Two of these close the sides of a pump's aluminium crankcase, and each carries one end of the crankshaft; that makes 6,000 a year. Distances run outward from the middle of the pump. The case offers an 86 mm bore and a 118 mm boss face at 89 mm, with eight M8 threads on a 102 mm circle; 0.3 mm of shims lies on that face. The cover holds the 72 mm outer ring of a 30207 taper roller bearing, 15 mm wide, with its outer face at 87.25 mm. The bearing's cage needs a 63 mm opening, 3 mm deep, behind that ring. A 35 x 52 x 7 mm shaft seal ends at 99.5 mm. The shaft there is 34.9 mm thick. The bearing pushes with up to 7.6 kN sideways and 2.4 kN outward, and splashed oil must stay in.

The cover has to hold bearing and seal true to the case bore, so all its seats are turned in one chucking on an A380 die-casting.

A spigot of 85.95 mm centres it in the 86 mm bore and passes the 7.6 kN straight into the case, so the screws carry only the outward thrust. The spigot is 7 mm thick round the bearing ring. Its groove, 1.6 mm deep, squeezes a 2 mm O-ring by about 19%.

The ring is pressed into 71.96 mm against a shoulder at 87.25 mm. Behind that, the 63 mm recess leaves room for the cage and for a puller. The seal sits in a 52 mm bore with a lead-in, backed by a 3.5 mm wall with a 40 mm opening round the shaft. The flange is 4.7 mm thick and has eight 9 mm holes.

The part in CadQuery (millimetres):

```python
"""Bearing cover."""

import cadquery as cq

WEB_END = 69
BEARING_D = 72
CUP_SEAT_D = 71.96
BEARING_W = 18.25
CUP_SHOULDER_D, CAGE_ROOM = 63, 3  # the 30207's abutment: room for its cage, and for a puller behind its cup
SHAFT_SEAL_D = 52
BOSS_D, BOSS_FACE, BOSS_BORE, COVER_PCD = 118, 89, 86, 102
COVER_FACE, HUB_D, HUB_END, HUB_STEP_D, COVER_HOLE_D = 94, 60, 103, 66, 9
SHIM_T, FINE_SHIM_T = 0.25, 0.05  # none to two of each under a cover set the end play to 0 to 0.05
SPIGOT_END, COVER_GROOVE, SEAL_FLOOR, COVER_MOUTH_D = 71, 80, 99.5, 40
GROOVE_W = 2.7
GROOVE_DEPTH = 1.6


def turned(*profile):
    """A round body about z, through points (diameter, z) or (diameter, z, corner radius)."""
    body = (
        cq.Workplane("XZ")
        .polyline([(p[0] / 2, p[1]) for p in profile])
        .close()
        .revolve(360, (0, 0), (0, 1))
    )
    for d, z, radius in (p for p in profile if len(p) == 3):
        body = body.edges("%CIRCLE").filter(
            lambda e: abs(e.radius() - d / 2) < 1e-3 and abs(e.Center().z - z) < 1e-3
        ).fillet(radius)
    return body


def grooves(d, starts):
    """Profile points of O-ring grooves in a diameter."""
    floor = d - 2 * GROOVE_DEPTH
    return [p for z in starts for p in ((d, z), (floor, z), (floor, z + GROOVE_W), (d, z + GROOVE_W))]


COVER_SEAT, CUP_FLOOR, SPIGOT_OD = BOSS_FACE + SHIM_T + FINE_SHIM_T, WEB_END + BEARING_W, BOSS_BORE - 0.05
CAGE_FLOOR = CUP_FLOOR + CAGE_ROOM
COVER_OUTSIDE = [(BOSS_D, COVER_SEAT), (BOSS_D - 0.3, COVER_FACE, 1.5), (HUB_STEP_D, COVER_FACE), (HUB_STEP_D - 0.3, COVER_FACE + 2.5, 1.2),
                 (HUB_D + 0.4, COVER_FACE + 2.5, 1), (HUB_D, HUB_END, 2), (COVER_MOUTH_D + 0.4, HUB_END), (COVER_MOUTH_D, SEAL_FLOOR)]
COVER_BORE = [(SHAFT_SEAL_D, SEAL_FLOOR), (SHAFT_SEAL_D, CAGE_FLOOR + 1.5), (SHAFT_SEAL_D + 1, CAGE_FLOOR), (CUP_SHOULDER_D, CAGE_FLOOR), (CUP_SHOULDER_D, CUP_FLOOR),
              (CUP_SEAT_D, CUP_FLOOR), (CUP_SEAT_D, SPIGOT_END + 1), (BEARING_D + 1, SPIGOT_END)]
SPIGOT_PROFILE = [(SPIGOT_OD - 1.4, SPIGOT_END), (SPIGOT_OD, SPIGOT_END + 2), (SPIGOT_OD, COVER_SEAT)]

cover = turned(*COVER_OUTSIDE, *COVER_BORE, *SPIGOT_PROFILE[:2], *grooves(SPIGOT_OD, [COVER_GROOVE]), SPIGOT_PROFILE[2])
holes = (
    cq.Workplane("XY", origin=(0, 0, COVER_FACE))
    .polarArray(COVER_PCD / 2, 0, 360, 8)
    .circle(COVER_HOLE_D / 2)
    .extrude(-6)
)

result = cover.cut(holes)
```
